This cover closes the end of a pool robot's hull round its turning water nozzle, and also keeps that nozzle from coming off.

Datum: the robot's centre on the floor, x toward the end, z up. The body's end wall stands at x = 152, with two 3.1 mm pegs at y = ±68, z = 122, which stick out 4 mm. From y = ±75 out to ±109 the wall's top is only at z = 110.5. Behind it are two bosses with pilot holes for 2.9 mm screws, at x = 136, y = ±86, with tops at z = 120.5; they can be reached only from above. The nozzle's collar turns about z = 119.5. Its flange is 84 mm across with its front at x = 154.8; ahead of that the collar is 76 mm across and ends at x = 176. It has settings every 10 degrees, to 40 each way, which the owner must be able to read.

The shell's opening, fitted later, reaches up to z = 178 in the middle and is 215 mm wide at z = 140; edges may tuck behind it. Allow for a 50 N pull on the collar, knocks, sun and chlorine. We build 60,000 a year.

Knocks decide the material: dark polycarbonate, injection moulded, with a face 2.2 mm thick.

Round the collar the face turns inward as a funnel with 12 degrees of flare, open at the bottom. Over the collar's upper part its inner edge ends at x = 155, only 0.2 mm in front of the flange. With a radius of 39.3 mm it overlaps the flange by 2.7 mm. That holds the collar in and lets it turn, with no separate retaining ring.

Two bosses inside slip over the pegs and fix the position. The screws can be driven only from above, so two tabs reach back over the end wall to their bosses. Each is a channel 11 mm wide with a 2 mm floor and low side walls, which stiffen it. A 50 N pull puts 25 N on each screw, or 25 / (2.9 x 2) = 4.3 MPa at the hole. The tabs bear more: the funnel's edge takes the pull about 29 mm above the screws and tips the cover forward on its pegs, 18 mm ahead of them. Each screw then holds its tab down with 50 x 29 / 18 / 2 = 40 N, which bends the tab with 40 x 27 = 1080 N mm where it meets the face. With a section modulus of about 31 mm³ there, that is 35 MPa, against about 60 MPa at which polycarbonate yields, so the tabs hold.

Nine ticks above the funnel, 0.35 mm deep, show the settings; those at 0, 20 and 40 degrees are longer. Ticks alone would not let the owner read the setting, as the collar turns inside them and needs a mark that points at them. The collar's designer is therefore asked for a groove along its top, from the front edge back to the flange, 0.8 mm wide like the ticks and 0.4 mm deep. It points at the middle tick when the nozzle is set to 0. The ticks begin 43 mm from the collar's axis, where 10 degrees are 43 x sin 10° = 7.5 mm, so the groove will clearly pick out one of them. The collar doesn't have this groove yet, and until it does, the owner cannot read the setting. It must be there before the cover is made.

CAD program (build123d, mm):

```python
"""End cover."""

import math
from functools import cache
from build123d import *

SUB, AND = Mode.SUBTRACT, Mode.INTERSECT
SIDES = (1, -1)
RIB_DRAFT = 0.7
COVER_WALL = 2.2
DOME_X = 152
NOZZLE_Z = 119.5
NOZZLE_SWING = 40
COLLAR_D = 76
COVER_PEG_Y, COVER_PEG_Z, COVER_PEG_D = 68, 122, 3.1  # pegs that locate the end covers
TAB_X, TAB_Y, TAB_Z, TAB_T = 136, 86, 120.5, 2  # their screws, driven from above
SMALL = (2.9, 2.3, 3.3, 6.2)
UP = (0, 0, 1)


def sin(degrees):
    return math.sin(math.radians(degrees))


def cos(degrees):
    return math.cos(math.radians(degrees))


def tan(degrees):
    return math.tan(math.radians(degrees))


def arc(through, end):
    return "arc", through, end


def bow(*points):
    """A Bezier curve: its control points, then its end."""
    return "bow", *points


def edges_of(start, *steps):
    edges = []
    for step in steps:
        kind, *points = step if isinstance(step[0], str) else ("line", step)
        edges.append({"line": Edge.make_line, "arc": Edge.make_three_point_arc, "bow": Edge.make_bezier}[kind](start, *points))
        start = points[-1]
    return edges


def outline(*steps):
    """A closed sketch of lines, arcs and bows."""
    last = steps[-1][-1] if isinstance(steps[-1][0], str) else steps[-1]
    edges = edges_of(*steps, *([] if last == steps[0] else [steps[0]]))
    face = Face(Wire(edges))
    return face if face.normal_at().Z > 0 else Face(Wire([e.reversed() for e in edges[::-1]]))


def symmetric(*steps):
    """A closed sketch from its right half."""
    flip = lambda p: (-p[0], p[1])
    ends = [s[-1] if isinstance(s[0], str) else s for s in steps]
    back = [(s[0], *map(flip, s[-2:0:-1]), flip(p)) if isinstance(s[0], str) else flip(p) for s, p in zip(steps[:0:-1], ends[-2::-1])]
    return outline(*steps, *([flip(ends[-1])] if ends[-1][0] else []), *back)


def oblong(x0, x1, y0, y1, r=0):
    face = outline((x0, y0), (x1, y0), (x1, y1), (x0, y1))
    return face.fillet_2d(r, face.vertices()) if r else face


def along_z(face, root, tip, draft=0):
    """A sketch extruded from root to tip; it narrows toward the tip by the draft."""
    if tip < root:
        return along_z(face, -root, -tip, draft).mirror(Plane.XY)
    solid = Solid.extrude_taper(face, (0, 0, tip - root), draft) if draft else Solid.extrude(face, (0, 0, tip - root))
    return solid.translate((0, 0, root))


def along_y(face, root, tip, draft=0):
    """The sketch lies in (x, z)."""
    return along_z(face, -root, -tip, draft).rotate(Axis.X, 90)


def along_x(face, root, tip, draft=0):
    """The sketch lies in (y, z)."""
    return along_z(face, root, tip, draft).rotate(Axis((0, 0, 0), (1, 1, 1)), 120)


def block(x0, x1, y0, y1, root, tip, draft=0, r=0):
    return along_z(oblong(min(x0, x1), max(x0, x1), min(y0, y1), max(y0, y1), r), root, tip, draft)


def peg(at, way, d, length, draft=0):
    """A boss, pin or hole of diameter d at its root."""
    plane = Plane(at, z_dir=way)
    return Solid.make_cone(d / 2, d / 2 - length * tan(draft), length, plane) if draft else Solid.make_cylinder(d / 2, length, plane)


def both_sides(*solids):
    return [c for s in solids for c in (s, s.mirror(Plane.XZ))]


def end_cover_back(z):
    return 170 - (z - 90) * 0.37


def end_cover_face(t):
    """All that lies behind the bowed face of an end cover, t under its skin."""
    level = lambda z, x, sag: outline((120, -110), (x - sag - t, -110), arc((x - t, 0), (x - sag - t, 110)), (120, 110)).translate((0, 0, z)).outer_wire()
    return Solid.make_loft([level(80, 179.5, 2), level(190, 154, 16)], ruled=True)


def end_cover_bevel(t):
    def level(ahead):
        side, low, high = (ahead * k + t for k in (1.1, 0.8, 0.55))
        y, z0, z1 = 104 - side, 89.5 + low, 180 - high
        face = symmetric((0, z1), bow((y / 2, z1), (y - 17, z1 - 13)), bow((y, z1 - 18), (y, z1 - 36)), (y - 1, z0 + 6), bow((y - 1, z0), (y - 7, z0)))
        shear = Matrix([[0, end_cover_back(1) - end_cover_back(0), 1, end_cover_back(0) + ahead], [1, 0, 0, 0], [0, 1, 0, 0]])
        return face.outer_wire().transform_geometry(shear)
    return Solid.make_loft([level(-1 if t else 0), level(21)], ruled=True)


def nozzle_notch(t):
    r, x = COLLAR_D / 2 + 7 + t, DOME_X + 3 - 4 * (not t)
    return along_x(symmetric((0, NOZZLE_Z + r), arc((r * sin(45), NOZZLE_Z + r * cos(45)), (r, NOZZLE_Z)), (r, 60)), 182, x, 12)


def end_cover_tab():
    """A channel that reaches back over the end wall; its sizes hold at the screw."""
    grow = (165 - TAB_X) * tan(0.5)
    outer, inner, low, floor, top = 5.5 + grow, 4.1 - grow, TAB_Z - grow, TAB_Z + TAB_T + grow, TAB_Z + 6
    section = symmetric((outer, low), (outer, top), (inner, top), (inner, floor))
    return along_x(section, 165, TAB_X - 6, 0.5).translate((0, TAB_Y, 0))


def end_cover_holes():
    return both_sides(peg((TAB_X, TAB_Y, TAB_Z - 1), UP, SMALL[2], TAB_T + 2))


@cache
def end_cover_outside():
    with BuildPart() as body:
        add(end_cover_bevel(0))
        add(end_cover_face(0), mode=AND)
        add(nozzle_notch(0), mode=SUB)
        add([peg((DOME_X, s * COVER_PEG_Y, COVER_PEG_Z), (1, 0, 0), SMALL[3] + 2, 9) for s in SIDES] + both_sides(block(TAB_X - 7, 161, TAB_Y - 7, TAB_Y + 7, TAB_Z - 1, TAB_Z + 8)))  # stock for bosses and tabs
        add(along_y(outline((end_cover_back(180), 180), (end_cover_back(180) + 2.4, 180), (end_cover_back(177) + 2.4, 177), (end_cover_back(177), 177)), -2.5, 2.5))  # gate pad
        # scale for the nozzle's setting; the collar still needs a groove along its top that points at it
        centre = Axis((0, 0, NOZZLE_Z), (1, 0, 0))
        ticks = [along_x(oblong(-0.4, 0.4, NOZZLE_Z + 43, NOZZLE_Z + (46 if a % 20 else 49)), 180, 150).rotate(centre, a) for a in range(-NOZZLE_SWING, NOZZLE_SWING + 1, 10)]
        add(Compound(ticks).cut(end_cover_face(0.35)), mode=SUB)
    return body.part


@cache
def end_cover_room():
    with BuildPart() as room:
        add(end_cover_bevel(3))
        add(end_cover_face(COVER_WALL + 0.1), mode=AND)
        add(nozzle_notch(COVER_WALL), mode=SUB)
        add(along_y(outline((end_cover_back(60), 60), (end_cover_back(200), 200), (110, 200), (110, 60)), -140, 140))
        # bosses that sit on the end wall's pegs, and tabs for the screws
        add(both_sides(peg((DOME_X, COVER_PEG_Y, COVER_PEG_Z), (1, 0, 0), SMALL[3], 20, -RIB_DRAFT), end_cover_tab()), mode=SUB)
        add(both_sides(peg((DOME_X, COVER_PEG_Y, COVER_PEG_Z), (1, 0, 0), COVER_PEG_D + 0.25, 12.5, RIB_DRAFT)))
    return room.part


with BuildPart() as cover:
    add(end_cover_outside())
    add(end_cover_room(), mode=SUB)
    add(end_cover_holes(), mode=SUB)

result = cover.part
```
